Three motor drivers, each 150 x 84 x 55 mm with two M4 threads 126 mm apart, need a weatherproof, air-cooled housing on a spraying robot; 50 a year. From the middle of its back, u runs to the rear, v up and w outward. It stands on a 3 mm shelf, on ground from u -280 to 276 and w 0 to 158, with M6 screws from below at u ±215 and w 35 and 105. Five cables leave downward through a shelf opening, u -38 to 94 and w 6 to 118, and one through the back. A 12 kg control cabinet stands on top, welded on and joined by a 72 mm cable way at u 15, w 100. A 120 mm fan, holes 105 mm apart, blows through the front end; both ends carry 112 x 160 mm filter panels. The outward side opens for service: a sealed cover is screwed to a 3 mm steel frame, 20 mm wide, that is welded inside the rim. Expect rain, mist and 5 g jolts.

The shelf sets the footprint, so the box is 550 mm long and 154 mm deep. At 200 mm high it takes the drivers side by side on the back wall, with cable room under them.

It is folded from one sheet of 1.5 mm DC01 as a tray open outward. The corners close to 0.3 mm and are welded, which makes it tight and stiff enough to carry the cabinet. Fifty a year would not pay for a pressed or moulded case.

Each end has an 84 x 124 mm air opening with four pilot holes for the filter panel, and the front end has four holes for the fan's studs. The floor takes clinch nuts for the shelf screws, since no spanner reaches them once the box is full. The five gland holes all lie over the shelf's opening, as does a 6 mm drain. A sixth gland hole goes through the back. How warm the drivers run must be tested.

CAD program (FreeCAD, mm):

```python
"""Driver box. X, Y and Z are the brief's u, v and w, so that RIGHT here points to the rear, FRONT up and UP outward."""

import FreeCAD as App
import Part
from FreeCAD import Vector

RIGHT = Vector(1, 0, 0)
FRONT = Vector(0, 1, 0)
UP = Vector(0, 0, 1)
SIDES = (-1, 1)
CLEAR = {4: 4.5, 5: 5.5, 6: 6.6, 8: 9, 10: 11, 12: 13}  # ISO 273 clearance holes
PILOT, CLINCH_HOLE = 3.3, 8.7  # for 4.2 tapping screws and M6 clinch nuts
SHEET, CORNER_GAP = 1.5, 0.3
BASE_SIZE = (550, 200, 154)
LOUVRE_PANEL, LOUVRE_W, LOUVRE, LOUVRE_PITCH, LOUVRES = (112, 160), 72, (80, 12, 6), 20, 6
LOUVRE_SCREWS = [(s * (LOUVRE_PANEL[0] / 2 - 8), k * (LOUVRE_PANEL[1] / 2 - 7)) for s in SIDES for k in SIDES]
COOLER_PITCH = 105
BASE_SCREWS = [(u, w) for u in (-215, 215) for w in (35, 105)]
BASE_DRAIN_AT, BASE_DRAIN = (40, 20), 6
FLOOR_GLANDS = {"plus": (25, -8, 28), "minus": (25, -8, 66), "left": (25, 18, 98), "right": (25, 56, 98), "float": (16, 76, 28)}  # thread, u, w
FAN_GLAND = (200, -70)
DUCT_AT, DUCT_HOLE = (15, 100), 72  # a membrane plate between the two boxes
DRIVER_SIZE, DRIVER_ATS = (150, 84, 55), [(u, 34) for u in (-160, 0, 160)]
MODULE_SCREW_IN = 12  # the two screws of each module lie this far in from its ends


def centred_box(x, y, z, low=0):
    """A box centred on the Z axis, standing on the height low."""
    return Part.makeBox(x, y, z, Vector(-x / 2, -y / 2, low))


def rounded_block(width, length, height, radius):
    """A block along Y with its two long bottom edges rounded."""
    block = centred_box(width, length, height)
    edges = [e for e in block.Edges
             if abs(e.CenterOfMass.z) < 1e-6 and abs(abs(e.CenterOfMass.x) - width / 2) < 1e-6]
    return block.makeFillet(radius, edges)


def strip(width, length, depth, thickness, radius):
    """A channel of bent sheet along Y, open toward +Z; radius is inside the bends."""
    outer = rounded_block(width, length, depth, radius + thickness)
    inner = rounded_block(width - 2 * thickness, length, depth, radius)
    return outer.cut(inner.translated(Vector(0, 0, thickness)))


def tray(w, h, depth):
    """A box folded up from one sheet, open toward +Z; its corners nearly close, over a relief at each bend."""
    bend = 2 * SHEET
    across = strip(w, h - 2 * bend, depth, SHEET, SHEET)
    along = strip(h, w - 2 * bend, depth, SHEET, SHEET).rotated(Vector(0, 0, 0), UP, 90)
    low = bend + SHEET
    walls = []
    for s in SIDES:
        end = centred_box(SHEET, h - 2 * (SHEET + CORNER_GAP), depth - low, low)
        walls.append(end.translated(Vector(s * (w - SHEET) / 2, 0, 0)))
        side = centred_box(w - 2 * (SHEET + CORNER_GAP), SHEET, depth - low, low)
        walls.append(side.translated(Vector(0, s * (h - SHEET) / 2, 0)))
    return across.multiFuse([along] + walls).removeSplitter()


def hole(radius, place, direction, depth):
    """A cylinder that reaches depth to both sides of its place."""
    return Part.makeCylinder(radius, 2 * depth, place - direction * depth, direction)


def module_screws(size, place=(0, 0)):
    return [(place[0] + s * (size[0] / 2 - MODULE_SCREW_IN), place[1]) for s in SIDES]


DRIVER_SCREWS = [screw for place in DRIVER_ATS for screw in module_screws(DRIVER_SIZE, place)]
COOLER_STUDS = [Vector(-BASE_SIZE[0] / 2, s * COOLER_PITCH / 2, LOUVRE_W + k * COOLER_PITCH / 2) for s in SIDES for k in SIDES]

w, h, depth = BASE_SIZE
box = tray(w, h, depth)

opening_w, opening_v = LOUVRE[0] + 4, LOUVRES * LOUVRE_PITCH + 4
opening = centred_box(2 * w, opening_v, opening_w, LOUVRE_W - opening_w / 2)
opening = opening.makeFillet(5, [e for e in opening.Edges if abs(e.Length - 2 * w) < 1e-6])

cuts = [opening]
for across, v in LOUVRE_SCREWS:
    cuts.append(hole(PILOT / 2, Vector(0, v, LOUVRE_W + across), RIGHT, w))
for u, v in DRIVER_SCREWS:
    cuts.append(hole(CLEAR[4] / 2, Vector(u, v, 0), UP, 2 * SHEET))
cuts.append(hole(25.5 / 2, Vector(FAN_GLAND[0], FAN_GLAND[1], 0), UP, 2 * SHEET))
for place in COOLER_STUDS:
    cuts.append(hole(4 / 2, place, RIGHT, 2 * SHEET))  # M4 clinch studs
for size, u, w_at in FLOOR_GLANDS.values():
    cuts.append(hole((size + 0.5) / 2, Vector(u, -h / 2, w_at), FRONT, 2 * SHEET))
for u, w_at in BASE_SCREWS:
    cuts.append(hole(CLINCH_HOLE / 2, Vector(u, -h / 2, w_at), FRONT, 2 * SHEET))
cuts.append(hole(BASE_DRAIN / 2, Vector(BASE_DRAIN_AT[0], -h / 2, BASE_DRAIN_AT[1]), FRONT, 2 * SHEET))
cuts.append(hole(DUCT_HOLE / 2, Vector(DUCT_AT[0], h / 2, DUCT_AT[1]), FRONT, 2 * SHEET))

for tool in cuts:
    box = box.cut(tool)

result = box.removeSplitter()
Part.show(result)
```
